This is the upper surface of a drone's removable starboard wing. Its datum is the leading edge at the wing joint. The joint runs aft and inboard from there, 24° off the flight direction. The leading edge sweeps back 25°; 462 mm outboard the wing bends down by about 7.5°, and a tip cap begins at 800. An elevon's hinge line runs from 496 outboard and 440 aft to 800 outboard and 490 aft, and its nose must turn freely. Foam ribs that run along the spars support the skin from below with 12.9 mm clear between them, and it meets a matching lower skin at both edges. Parked in the sun it gets 40 K hotter than the carbon spars, which hold back up to 80 per cent of its growth. It must stay smooth and light. Yearly need: 200.

Smoothness under heat sets the thickness. In ASA, a skin held back by 80 per cent takes 2,100 × 0.00009 × 40 × 0.8 = 6 MPa. A 0.4 mm face across 12.9 mm buckles at 7,850 × (0.4 / 12.9)² = 7.5 MPa with hinged edges, so 0.4 mm is enough and keeps the wing light.

It is vacuum-formed from 0.5 mm sheet, which thins as it draws. ASA stands sunlight, and one forming gives the whole upper face with its bend.

A router then trims the outline. The root edge stays 0.6 mm outside the joint plane, which leaves half of a 1.2 mm gap. The elevon's notch is cut 3.3 mm ahead of the hinge line, with a 2.2 mm corner radius. The outer edge stops at least 0.3 mm short of the tip cap.

The part in build123d (millimetres):

```python
"""Starboard upper skin, built as the port one and mirrored. x runs along the span from the aircraft's centre line (port is +x), y aft, z up;
the brief's datum, the leading edge at the wing joint, is at x = -516, y = -106.4, z = 256."""

import functools
import math
from bisect import bisect
from build123d import *

HALF_SPAN = 1345
SWEEP = 25  # leading edge
APEX_Y = -347  # where the swept leading edges would meet
TAIL_X, NOTCH_X, ROOT_X, BEND_X, CAP_X = 83, 170, 370, 978, 1316  # corners of the trailing edge; start of the tip cap
TAIL = [(TAIL_X, 317, 234), (NOTCH_X, 208, 240), (ROOT_X, 211, 240), (BEND_X, 350, 260), (HALF_SPAN, 446, 221)]  # x, y, z
TAIL_BULGE, TAIL_SAG = 15, 7
WING = [(ROOT_X, 255, 0.11, 0.2), (BEND_X, 259, 0.11, 0.17), (CAP_X, 214, 0.09, 0), (HALF_SPAN, 210, 0.09, 0)]
REFLEX = 0.75  # share of the chord at which the camber turns; with the washout, the wing trims at cruise with neutral elevons
BODY = [(0, -312, 219, 1, 1), (50, -308, 222, 1, 0.93), (105, -295, 229, 1, 0.7), (140, -281, 235, 0.56, 0.44), (175, -264, 241, 0.13, 0.22),
        (210, -247, 246, 0.01, 0.09), (260, -224, 251, 0, 0.02), (320, -197, 254, 0, 0), (ROOT_X, APEX_Y + ROOT_X * math.tan(math.radians(SWEEP)), 255, 0, 0)]
BELLY_Z, BELLY_FRONT, BELLY_REAR = 172, -120, 95  # the flat round the payload bay
CROWN_Y, CROWN_Z = -50, 340
LAND = Pos(261, -5, 229.4) * Rot(-1, -3.5, 0)  # a flat in the lower skin for each belly panel; z points in
LAND_SIZE, LAND_FADE, LAND_MIDDLE, LAND_NORMAL = (112, 138), (26, 40), tuple(LAND.position), tuple(LAND.z_axis.direction)
SKIN = 0.4
TAIL_T = 0.85  # half thickness of the section at its tail, before the two faces close on each other
BOND = 0.15  # glue line
JOINT_X, JOINT_ANGLE, JOINT_GAP = 516, 24, 1.2  # the wing joint meets the leading edge here and lies square to the spars
JOINT_Y = APEX_Y + JOINT_X * math.tan(math.radians(SWEEP))
JOINT = Pos(JOINT_X, JOINT_Y, 0) * Rot(0, 0, JOINT_ANGLE)  # x out along the spars, y aft along the joint
UPPER, LOWER = 1, -1


def straight(rows, column, x):
    i = min(max(bisect([r[0] for r in rows], x) - 1, 0), len(rows) - 2)
    a, b = rows[i], rows[i + 1]
    return a[column] + (b[column] - a[column]) * (x - a[0]) / (b[0] - a[0])


def faired(rows, column, x):
    """A curve through the rows that starts level and never overshoots them."""
    rates = [(b[column] - a[column]) / (b[0] - a[0]) for a, b in zip(rows, rows[1:])]
    slopes = [0, *(2 * p * q / (p + q) if p * q > 0 else 0 for p, q in zip(rates, rates[1:])), rates[-1]]
    i = min(max(bisect([r[0] for r in rows], x) - 1, 0), len(rows) - 2)
    step = rows[i + 1][0] - rows[i][0]
    t = (x - rows[i][0]) / step
    return (1 - t) ** 2 * ((1 + 2 * t) * rows[i][column] + t * step * slopes[i]) + t * t * ((3 - 2 * t) * rows[i + 1][column] + (t - 1) * step * slopes[i + 1])


@functools.cache
def chord_line(x):
    """y and z of the leading edge, then of the trailing edge."""
    x = abs(x)
    nose = (faired(BODY, 1, x), faired(BODY, 2, x)) if x < ROOT_X else (APEX_Y + x * math.tan(math.radians(SWEEP)), straight(WING, 1, x))
    bow = 1 - (x / TAIL_X) ** 2
    tail = (TAIL[0][1] + TAIL_BULGE * bow, TAIL[0][2] - TAIL_SAG * bow) if x < TAIL_X else (straight(TAIL, 1, x), straight(TAIL, 2, x))
    return *nose, *tail


def naca(t):
    """Half thickness of a NACA four-digit section of unit chord and thickness."""
    return 5 * (0.2969 * math.sqrt(t) - 0.126 * t - 0.3516 * t ** 2 + 0.2843 * t ** 3 - 0.1036 * t ** 4)


def flattened(x, y, z):
    """The height z of the lower surface, blended into the panel's flat."""
    (x0, y0, z0), normal, share = LAND_MIDDLE, LAND_NORMAL, 1
    for off, size, fade in zip((x - x0, y - y0), LAND_SIZE, LAND_FADE):
        share *= (1 + math.cos(math.pi * min(max((abs(off) - size / 2) / fade, 0), 1))) / 2
    return z + share * (z0 - (normal[0] * (x - x0) + normal[1] * (y - y0)) / normal[2] - z)


def contour(x, t, side):
    """y and z of the outer surface at the share t of the chord: a reflexed aerofoil, blended into belly and back."""
    x = abs(x)
    y0, z0, y1, z1 = chord_line(x)
    y, edge, z0 = y0 + (y1 - y0) * t, side * (TAIL_T - (TAIL_T - SKIN - BOND / 3) * t ** 24), z0 + side * BOND / 3
    thickness, camber = (straight(WING, k, max(x, ROOT_X)) for k in (2, 3))
    z = z0 + (z1 + edge - z0) * t + (y1 - y0) * (camber * t * (1 - t) * (REFLEX - t) + side * thickness * naca(t))
    if x >= ROOT_X:
        return y, z
    if side == LOWER:
        fore = min(max((BELLY_FRONT - y) / (BELLY_FRONT - y0), 0), 1) if y0 < BELLY_FRONT else 0
        aft = max((y - BELLY_REAR) / (y1 - BELLY_REAR), 0)
        keel = BELLY_Z + (z0 - BELLY_Z) * (1 - math.sqrt(1 - fore ** 2) + fore ** 2) / 2 + (z1 + edge - BELLY_Z) * aft ** 1.5
        return y, flattened(x, y, z + faired(BODY, 3, x) * (keel - z))
    fore, aft = min(max((CROWN_Y - y) / (CROWN_Y - y0), 0), 1), max((y - CROWN_Y) / (y1 - CROWN_Y), 0)
    crown = CROWN_Z - (CROWN_Z - z0) * (1 - (1 - fore ** 2) ** 0.7) - (CROWN_Z - z1 - edge) * aft ** 2 * (1.9 - 0.9 * aft)
    return y, z + faired(BODY, 4, x) * (crown - z)


def surface(x, y, side, depth=0.0):
    """Height of the upper or lower surface, or of the face that lies depth inside it."""
    def outer(x, y):
        y0, _, y1, _ = chord_line(x)
        return contour(x, min(max((y - y0) / (y1 - y0), 0), 1), side)[1]
    return outer(x, y) - side * depth * math.hypot(1, outer(x + 0.5, y) - outer(x - 0.5, y), outer(x, y + 0.5) - outer(x, y - 0.5))


def midway(x, y):
    return Vector(x, y, (surface(x, y, UPPER) + surface(x, y, LOWER)) / 2)


def profile(x, side, depth=0.0, steps=28):
    """Points on one side of the section at x, from nose to tail, depth inside the outer surface."""
    points = []
    for k in range(steps + 1):
        t = (1 - math.cos(math.pi * k / steps)) / 2
        before, here, after = (Vector(x, *contour(x, min(max(t + d, 0), 1), side)) for d in (-1e-4, 0, 1e-4))
        inward = Vector(0, 1, 0) if k == 0 else Vector(0, 0, -side) if k == steps else (after - before).cross(Vector(side, 0, 0)).normalized()
        spanwise = Vector(0, *contour(x + 0.5, t, side)) - Vector(0, *contour(x - 0.5, t, side))
        points.append(here + inward * depth * (1 if k == steps else math.hypot(1, spanwise.dot(inward))))
    return points


def curve(points):
    return Edge.make_spline(points, parameters=list(range(len(points))))


BAYS = (25, TAIL_X, NOTCH_X, 205, 317, 343, ROOT_X, 680, BEND_X)  # the skin is lofted bay by bay


def spanwise_loft(section, x0, x1):
    """One solid through section(x), creased where the trailing edge has a corner."""
    corners = [x0, *sorted(s * c for c in BAYS for s in (-1, 1) if x0 < s * c < x1), x1]
    faces = []
    for a, b in zip(corners, corners[1:]):
        count = 4 if a >= ROOT_X or b <= -ROOT_X else max(round((b - a) / 11), 4)
        bay = Solid.make_loft([section(a + (b - a) * k / count) for k in range(count + 1)])
        creases = [x for x in (a, b) if x0 < x < x1]
        faces += [f for f in bay.faces() if not any(all(abs(v.X - x) < 1e-3 for v in f.vertices()) for x in creases)]
    return Solid(Shell(faces)).fix()


@functools.cache
def layer(side, x0, x1, outer=0.0, inner=SKIN):
    """The skin on one side between x0 and x1, or a layer that follows it between two depths."""
    def section(x):
        a, b = (curve(profile(x, side, d) if outer == 0 else profile(x, side, d)[2:-3]) for d in (outer, inner))
        return Wire([a, Edge.make_line(a @ 1, b @ 1), b, Edge.make_line(b @ 0, a @ 0)])
    return spanwise_loft(section, x0, x1)


CUT = Mode.SUBTRACT
TALL = (150, 360)  # clears the body above and below


def prism(face, z, mode=Mode.ADD):
    extrude(Pos(0, 0, z[0]) * face, z[1] - z[0], dir=(0, 0, 1), mode=mode)


def outline(corners, radius=0.0):
    with BuildSketch() as sketch:
        add(Face(Wire.make_polygon(corners)))
        if radius:
            fillet(sketch.vertices(), radius)
    return sketch.sketch


def window(x, y, radius):
    return outline([(x[0], y[0]), (x[1], y[0]), (x[1], y[1]), (x[0], y[1])], radius)


ELEVON_X, ELEVON_GAP, COVE = 1012, 1.5, 3.3
HINGE_ENDS = midway(ELEVON_X, 334), midway(CAP_X, 384)
HINGE_WAY = (HINGE_ENDS[1] - HINGE_ENDS[0]).normalized()
TIP_NOSE, TIP_TAIL = Vector(CAP_X, *chord_line(CAP_X)[:2]), Vector(CAP_X, *chord_line(CAP_X)[2:])
TIP_UP = HINGE_WAY.cross(TIP_TAIL - TIP_NOSE).normalized()
HINGE = Plane(HINGE_ENDS[1], x_dir=HINGE_WAY, z_dir=TIP_UP).location
SKIN_END = {UPPER: CAP_X - 0.3, LOWER: CAP_X - 1.3}


def wing_cuts():
    """Plans of what is routed off a wing skin: the joint, and the elevon's notch."""
    inner, outer = (end - HINGE.y_axis.direction * COVE for end in (HINGE_ENDS[0] - HINGE_WAY * ELEVON_GAP, HINGE_ENDS[1] + HINGE_WAY * 20))
    x = ELEVON_X - ELEVON_GAP
    corner_y = inner.Y + (outer.Y - inner.Y) * (x - inner.X) / (outer.X - inner.X)
    return [JOINT * window((-300, JOINT_GAP / 2), (-400, 700), 0), outline([(x, corner_y), (outer.X, outer.Y), (outer.X, 480), (x, 480)], 2.2)]


def wing_skin(side):
    with BuildPart() as piece:
        add(layer(side, ROOT_X, SKIN_END[side]))
        for plan in wing_cuts():
            prism(plan, TALL, CUT)
    return piece.part


@functools.cache
def make_port_upper_skin():
    return wing_skin(UPPER)


part = make_port_upper_skin()

with BuildPart() as piece:
    add(part)
    mirror(about=Plane.YZ, mode=Mode.REPLACE)

result = piece.part
```
